We need 3,000 lower shells a year for a 2.5 kg inspection drone that flies in drizzle, with a lamp in the nose and a button, socket and vents in the tail. From the centreline at the frame's underside (y to the tail, z up), M3 screws clamp it at (±24, 68) and, with the camera bracket, at (±22.5, −34.5) and (±22.5, 10.5), while the canopy's 3.1 mm gasket lies at z 47.5 on an outline through (±37, −106), (±68, −53) and (±73.5, 60) to a flat tail 102 mm wide at y 92. Four arm feet, 23 mm high, pass out at z 11.5 toward pivots at (±86, −64), 39° forward of sideways, and (±90, 78), 33° aft; leg sockets 21 mm across lean 22° through x ±61.8, blocks above them reach x ±66.8, and an 80 x 42.6 mm battery leaves by the tail from z 24.5 up. Shoulders bonded on the shell cover the arm openings. Three 3 mm status lights sit in the nose's bevel on the +x side, at z 15.5, 25.5 and 35.5, and two M3 radio screws are driven from below at (1, −72) and (−27, −72). The gimbal's lead comes down at (−3, −33.4) to an 8.6 mm square connector under the belly at x 13, its back at y −26; two catch nuts, their tops at z −7.1, stand under the belly at (39, 10) and (−39, −34).

A deep tub with this many openings, 3,000 times a year, is an injection moulding. I choose PC-ABS, 1.4 mm thick, painted. The walls draw in by up to 21 mm a side from rim to belly, so the piece leaves the core easily.

A 1.4 mm edge is too narrow for a 3.1 mm gasket, so at nose and sides the rim stands 1.8 mm out over the walls and gives it a land 3.2 mm wide, or 2.3 at the least where the leg swells are hollowed. Beside the battery's mouth a 1.4 mm tail wall would carry only 1.2 of the gasket's 3.1 mm, for about 7 mm on each side. So the tail wall is thickened inward to 3.4 mm there, straight down to the side wall so that the core still draws; these thick strips may leave a faint sink in the tail's painted face. The canopy's edge above is only 1.7 mm wide there, and I ask its designer to widen it inward to 3.4 mm likewise, or the gasket is still squeezed on only 1.5 mm. Six pads rise from the belly to the frame at the screws, so that tightening them doesn't bend the floor.

The belly is narrower than the leg blocks, so a swell on each side covers them with about 0.7 mm to spare. The arm openings are 24.8 mm high and narrow from 21 mm at the foot to 19 at the top, which lets core and cavity shut on each other there without slides. Slots under the arm feet admit a screwdriver and drain the shell. Only nose and tail need slides, for the lamp's window and for the button, socket and air slots. The status lights' three holes point askew to both slides and are drilled after moulding.

CAD program (CadQuery, mm):

```python
"""Hull. The frame's underside, the brief's z 0, is at z 148.5 here; x and y are the brief's."""

import math
import cadquery as cq

SIDES = (1, -1)
M3_CLEAR = 3.4
PLATE_T = 1.5
WALL = 1.4
DRAFT = 1
DEEP_DRAFT = 0.6
SHUT_OFF = 3
ARM_Z = 160
FRONT_PIVOT, FRONT_SWEEP = (86, -64), 39
REAR_PIVOT, REAR_SWEEP = (90, 78), 33
MOULD_GAP = 0.2
FOOT_FLATS = 20
FOOT_SCREWS = (-46, -37)
LOWER_Z = ARM_Z - FOOT_FLATS / 2 - PLATE_T
HULL_SCREW = (24, 68)
HULL_PAD_D = 9.4
RADIO_AT = (-13, -72)
RADIO_HOLES = 28
BELLY_Z, SEAM_Z = 144, 197
NOSE_Y, TAIL_Y = -106, 92
HULL_PLAN, HULL_CORNER = [(37, NOSE_Y), (68, -53), (73.5, 60), (44, TAIL_Y + 10)], 13  # at the rim; the tail is cut off square
BELLY_PLAN, TUCK, BILGE = [(29, -99), (52, -44), (54, 50), (38, TAIL_Y + 10)], 0.25, 6  # the walls draw in to the belly: this share evenly, the rest in a cubic curve
BROW, BROW_H, BROW_SLOPE = 1.8, 1.5, 35  # the rim stands out over the walls
TAIL_LAND = 3.4  # the tail wall's thickness beside the battery's mouth, where it carries the 3.1 gasket
GASKET_T = 1.5
GASKET_SQUEEZE = 0.45
RIM_Z = SEAM_Z - GASKET_T + GASKET_SQUEEZE
SHOULDER = [(-23, 28.4, 14, 14.2, 8.5), (-58, 36, 15.6, 18.5, 12)]  # the flared root of each arm: along it, width, below and above its axis, corner radius
SHOULDER_FACE = SHOULDER[0][0]
SHOULDER_L = SHOULDER[0][0] - SHOULDER[-1][0]
ARM_OPENING, DRIVER_WAY = (21, 19, 24.8), (7.6, 6)  # in the hull, under each root: width at its foot and top, height; the slot to the hinge block's screws, which drains the shell too
LEG_FAIRING, LEG_FAIRING_Z, LEG_HOLE = [(69.4, 10.5), (46, 22)], 146, (62.8, 12.6, 11)  # the swell over each leg: half its plan, its underside; the socket's hole: middle and half axes
NOSE_SEAM_X, NOSE_SEAM_LOW, SEAM_LINE = 25, 160, (1, 0.4)
LAMP, LAMP_Z = (12, 4.5), 187.5
STATUS_Z, STATUS_ALONG = (184, 174, 164), 11
BUTTON_X = -13
BUTTON_HOLE = 7.4
USB, USB_X = (10.4, 4.6, 10), 13  # USB-C socket for set-up and logs
BATTERY, BATTERY_Z, BATTERY_R, TRAY_PLAY = (80, 155, 42.6), 173, 4, 0.4  # at the case's mouth
CASE_DRAFT = 0.5
KEY = 5.2
BATTERY_MID = BATTERY_Z + BATTERY[2] / 2
BATTERY_SEAL = TAIL_Y + 1
CAP_SKIRT = 7
BATTERY_BACK = BATTERY_SEAL + CAP_SKIRT
YAW_Y = -12
BRACKET_H = 9
BRACKET_HOLES = 45
HANGER_Z = BELLY_Z - BRACKET_H - PLATE_T
DAMPERS = (78, 44)
DAMPER_END = 1.6
WASHER = (3.2, 9, 0.8)
LOCK_NUT = (5.5, 2.4, 4)
CATCHES = [(side * DAMPERS[0] / 2, side * DAMPERS[1] / 2) for side in (1, -1)]  # two dampers across the diagonal
CATCH_HIGH = HANGER_Z + PLATE_T + DAMPER_END
CATCH_COLLAR, CATCH_LIFT = (4, 7), 0.1  # a collar on the belly, just over each nut, keeps the bolt from jumping
DROP_X, DROP_Y, DROP_SLOT = -3, -21.4, (14, 6)  # where the gimbal's lead comes down, from the yaw axis; its plug passes the slots head first
BELLY_SOCKET = (8.6, 17)
BELLY_X = 13
BELLY_Y = -14


def mirrored(half):
    """A closed outline from its right half."""
    return [*half, *[(-x, y) for x, y in reversed(half)]]


def both(*points):
    return [(side * x, y) for x, y in points for side in SIDES]


def corners(across, along):
    return [(sx * across / 2, sy * along / 2) for sx in SIDES for sy in SIDES]


def lean(depth, angle=DRAFT):
    """What a drafted wall gains over that depth."""
    return depth * math.tan(math.radians(angle))


def rounded(points, radius, z=0):
    """A polygon with round corners, at that height."""
    outline = cq.Wire.makePolygon([(x, y, z) for x, y in points], close=True)
    return outline.fillet2D(radius, outline.Vertices())


def drafted(outline, height, taper):
    """A solid up or down from a level outline; it narrows by the taper on the way."""
    end = outline.offset2D(-lean(abs(height), taper), "intersection")[0]
    return cq.Solid.makeLoft([outline, end.moved(cq.Location((0, 0, height)))], True)


def tuck(z):
    """How far the hull's walls have drawn in at that height: 0 at the rim, 1 at the belly."""
    down = (RIM_Z - z) / (RIM_Z - BELLY_Z)
    return TUCK * down + (1 - TUCK) * down ** 3


def hull_plan(z):
    return [(x + (x_low - x) * tuck(z), y + (y_low - y) * tuck(z)) for (x, y), (x_low, y_low) in zip(HULL_PLAN, BELLY_PLAN)]


def nose_y(z):
    return hull_plan(z)[0][1] + BROW


def on_bevel(z, along):
    """An upright plane on the right bevel of the nose."""
    corner, next_corner = (cq.Vector(x, y, z) for x, y in hull_plan(z)[:2])
    run = (next_corner - corner).normalized()
    out = cq.Vector(run.y, -run.x, 0)
    return cq.Plane(corner + run * along - out * BROW, (0, 0, 1), out)


HEADINGS = [-FRONT_SWEEP, REAR_SWEEP, 180 - REAR_SWEEP, 180 + FRONT_SWEEP]  # front right, rear right, rear left, front left
WAYS = [1, 1, -1, -1]  # all four fold toward the tail
ARMS = [cq.Location((way * x, y, ARM_Z), (0, 0, 1), heading) for (x, y), way, heading in zip((FRONT_PIVOT, REAR_PIVOT, REAR_PIVOT, FRONT_PIVOT), WAYS, HEADINGS)]
BRACKET_SCREWS = [(x, YAW_Y + y) for x, y in corners(BRACKET_HOLES, BRACKET_HOLES)]
RADIO_SCREWS = [(RADIO_AT[0] + side * RADIO_HOLES / 2, RADIO_AT[1]) for side in SIDES]
STATUS = [on_bevel(z, STATUS_ALONG) for z in STATUS_Z]


def outline_of(half, inset, z):
    outline = rounded(mirrored(half), HULL_CORNER, z)
    return outline.offset2D(-inset)[0] if inset else outline


def past_tail(wall):
    """All behind the tail's flat face, or with a wall behind the drafted one inside the hull."""
    plane = cq.Plane((0, TAIL_Y - wall, RIM_Z), (1, 0, 0), (0, 1, -lean(1, DEEP_DRAFT) if wall else 0))
    return cq.Workplane(plane).rect(200, 200).extrude(50)


def tub(wall):
    """The lower shell's form, or with a wall the room in it."""
    low, high = BELLY_Z + wall, RIM_Z + (1 if wall else -1)
    mean_tuck = HULL_PLAN[1][0] - BELLY_PLAN[1][0]
    levels = [low + (high - low) * k / 6 for k in range(7)]
    sections = [outline_of(hull_plan(z), BROW + wall * math.hypot(1, mean_tuck * (tuck(z - 0.5) - tuck(z + 0.5))), z) for z in levels]
    form = cq.Workplane(obj=cq.Solid.makeLoft(sections))
    return form.faces("<Z").edges().fillet(BILGE - wall).cut(past_tail(wall))


def leg_fairings(wall):
    """The swells that cover the leg blocks, or with a wall the rooms in them."""
    top = RIM_Z + (1 if wall else -1)
    outline = rounded([*LEG_FAIRING, *[(x, -y) for x, y in reversed(LEG_FAIRING)]], 6, top)
    if wall:
        outline = outline.offset2D(-wall)[0]
    fairing = drafted(outline, LEG_FAIRING_Z + wall - top, DEEP_DRAFT)
    return cq.Workplane(obj=fairing).mirror("YZ", union=True)


def leg_holes():
    """The leg sockets come up through these."""
    return (
        cq.Workplane(origin=(0, 0, BELLY_Z - 1))
        .pushPoints(both((LEG_HOLE[0], 0)))
        .slot2D(2 * LEG_HOLE[1] + 0.7, 2 * LEG_HOLE[2] + 0.7)
        .extrude(LOWER_Z + PLATE_T + 1.4 - BELLY_Z, taper=SHUT_OFF)
    )


def driver_slot():
    """Under a hinge block's two screws, about the fold axis."""
    (back, front), (wide, narrow) = FOOT_SCREWS, [diameter / 2 for diameter in DRIVER_WAY]
    outline = rounded([(back - wide, -wide), (front + narrow, -narrow), (front + narrow, narrow), (back - wide, wide)], 2.4, LOWER_Z - ARM_Z)
    return drafted(outline, BELLY_Z - 1 - LOWER_Z, -SHUT_OFF)


def arm_opening():
    """The hinge block's foot and the plates' tabs pass the hull here; about the fold axis."""
    foot, top, height = ARM_OPENING
    return (
        cq.Workplane("YZ", origin=(SHOULDER_FACE + 3, 0, 0))
        .polyline(mirrored([(foot / 2, -height / 2), (top / 2, height / 2)]))
        .close()
        .extrude(-SHOULDER_L)
        .edges("|X")
        .fillet(1.5)
    )


def battery_section(y, play):
    """The case across its length: it tapers to the front over a level floor, and one cut corner keys it."""
    less = lean(BATTERY_BACK - y, CASE_DRAFT)
    half, low, high, key = BATTERY[0] / 2 - less + play, BATTERY_Z - play, BATTERY_Z + BATTERY[2] - 2 * less + play, KEY + 0.6 * play
    points = [(-half, low), (half - key, low), (half, low + key), (half, high), (-half, high)]
    section = cq.Wire.makePolygon([(x, y, z) for x, z in points], close=True)
    return section.fillet2D(BATTERY_R + play, [v for v in section.Vertices() if v.X < 0 or v.Z > BATTERY_MID])


def battery_mouth():
    """The opening in the tail, half in the hull and half in the canopy."""
    return cq.Solid.makeLoft([battery_section(TAIL_Y + 1, TRAY_PLAY + 0.1), battery_section(TAIL_Y - 7, TRAY_PLAY)], True)


def tail_holes():
    """Safety button, USB socket and air outlets"""
    usb = (
        cq.Workplane("XZ", origin=(0, TAIL_Y + 1, 0))
        .moveTo(USB_X, ARM_Z)
        .rect(USB[0] + 2 * MOULD_GAP, USB[1] + 2 * MOULD_GAP)
        .extrude(4)
        .edges("|Y")
        .fillet(1.5)
    )
    round_holes = (
        cq.Workplane("XZ", origin=(0, TAIL_Y + 1, 0))
        .pushPoints([(BUTTON_X, ARM_Z)])
        .circle(BUTTON_HOLE / 2)
        .pushPoints([(x + step, z) for x, z in both((29, ARM_Z)) for step in (-6, -2, 2, 6)])
        .slot2D(14, 2.5, 90)
        .extrude(4)
    )
    return usb.union(round_holes)


def lamp_window():
    return (
        cq.Workplane("XZ", origin=(0, NOSE_Y - 1, 0))
        .moveTo(0, LAMP_Z)
        .rect(LAMP[0] + 2 * MOULD_GAP, LAMP[1] + 2 * MOULD_GAP)
        .extrude(-6)
        .edges("|Y")
        .fillet(1.5)
    )


def nose_seams():
    """Two lines beside the nose's face."""
    levels = [NOSE_SEAM_LOW + (RIM_Z - 5.5 - NOSE_SEAM_LOW) * k / 4 for k in range(5)]
    floor = [(nose_y(z) + SEAM_LINE[1], z) for z in levels]
    return (
        cq.Workplane("YZ", origin=(NOSE_SEAM_X, 0, 0))
        .moveTo(NOSE_Y - 1, levels[0])
        .lineTo(*floor[0])
        .spline(floor[1:], includeCurrent=True)
        .lineTo(NOSE_Y - 1, levels[-1])
        .close()
        .extrude(SEAM_LINE[0] / 2, both=True)
        .mirror("YZ", union=True)
    )


def driver_holes():
    """For the screws of hinge blocks and radio"""
    slot = driver_slot()
    cone = cq.Solid.makeCone(3.4, 3.2, LOWER_Z - BELLY_Z + 1)
    return cq.Compound.makeCompound([
        *[slot.moved(arm) for arm in ARMS],
        *[cone.moved(cq.Location((x, y, BELLY_Z - 1))) for x, y in RADIO_SCREWS],
    ])


HULL_PADS = [*BRACKET_SCREWS, *both(HULL_SCREW)]


def hull_shell():
    """As moulded, before the holes for the status lights."""
    # the brow
    rim = outline_of(HULL_PLAN, 0, RIM_Z - BROW_H)
    brow = (
        cq.Workplane(obj=cq.Solid.extrudeLinear(rim, [], cq.Vector(0, 0, BROW_H)))
        .union(cq.Workplane(obj=drafted(rim, -4.5, BROW_SLOPE)))
        .cut(past_tail(0))
    )
    hull = tub(0).union(brow).union(leg_fairings(0))

    # the room, less the gasket's land on each side of the battery's mouth
    room = tub(WALL)
    lands = cq.Workplane(origin=(0, 0, RIM_Z + 2)).pushPoints(both((BATTERY[0] / 2 + 10, TAIL_Y))).rect(20, 2 * TAIL_LAND)
    for land in lands.vals():
        room = room.cut(drafted(land, BELLY_Z - RIM_Z - 2, -DEEP_DRAFT))
    hull = hull.cut(room).cut(leg_fairings(WALL))

    opening = arm_opening().val()
    for arm in ARMS:
        hull = hull.cut(cq.Workplane(obj=opening.moved(arm)))

    # pads under the frame
    pad = cq.Solid.makeCone(HULL_PAD_D / 2, HULL_PAD_D / 2 - 0.2, LOWER_Z - BELLY_Z - WALL / 2)
    hull = hull.union(cq.Workplane(origin=(0, 0, BELLY_Z + WALL / 2)).pushPoints(HULL_PADS).eachpoint(lambda loc: pad.moved(loc), True))
    belly = cq.Workplane(origin=(0, 0, BELLY_Z))
    hull = hull.cut(belly.pushPoints(HULL_PADS).circle(M3_CLEAR / 2).extrude(LOWER_Z - BELLY_Z))
    belly = cq.Workplane(origin=(0, 0, BELLY_Z))
    hull = hull.cut(belly.pushPoints(both(HULL_SCREW)).circle(3.2).extrude(1.5))

    # the gimbal's lead
    lead = cq.Workplane(origin=(DROP_X, YAW_Y + DROP_Y, BELLY_Z)).slot2D(*DROP_SLOT).extrude(2 * WALL)
    hull = hull.cut(lead)

    # saddle for its socket
    saddle = (
        cq.Workplane(origin=(BELLY_X, YAW_Y + BELLY_Y + 4, BELLY_Z))
        .rarray(BELLY_SOCKET[0] + MOULD_GAP + WALL, 1, 2, 1)
        .rect(WALL, 8)
    )
    for cheek in saddle.vals():
        hull = hull.union(cq.Workplane(obj=drafted(cheek, 2 - BELLY_SOCKET[0], DRAFT)))

    collars = (
        cq.Workplane(origin=(0, YAW_Y, BELLY_Z))
        .pushPoints(CATCHES)
        .circle(CATCH_COLLAR[1] / 2)
        .pushPoints(CATCHES)
        .circle(CATCH_COLLAR[0] / 2)
        .extrude(CATCH_HIGH + WASHER[2] + LOCK_NUT[2] + CATCH_LIFT - BELLY_Z)
    )
    hull = hull.union(collars)

    for opening in (driver_holes(), leg_holes(), battery_mouth(), tail_holes(), lamp_window(), nose_seams()):
        hull = hull.cut(opening)
    return hull


def make_hull():
    hull = hull_shell()
    for plane in STATUS:
        hull = hull.cut(cq.Workplane(plane).circle(1.5 + MOULD_GAP).extrude(2 * WALL, both=True))
    return hull


result = make_hull()
```
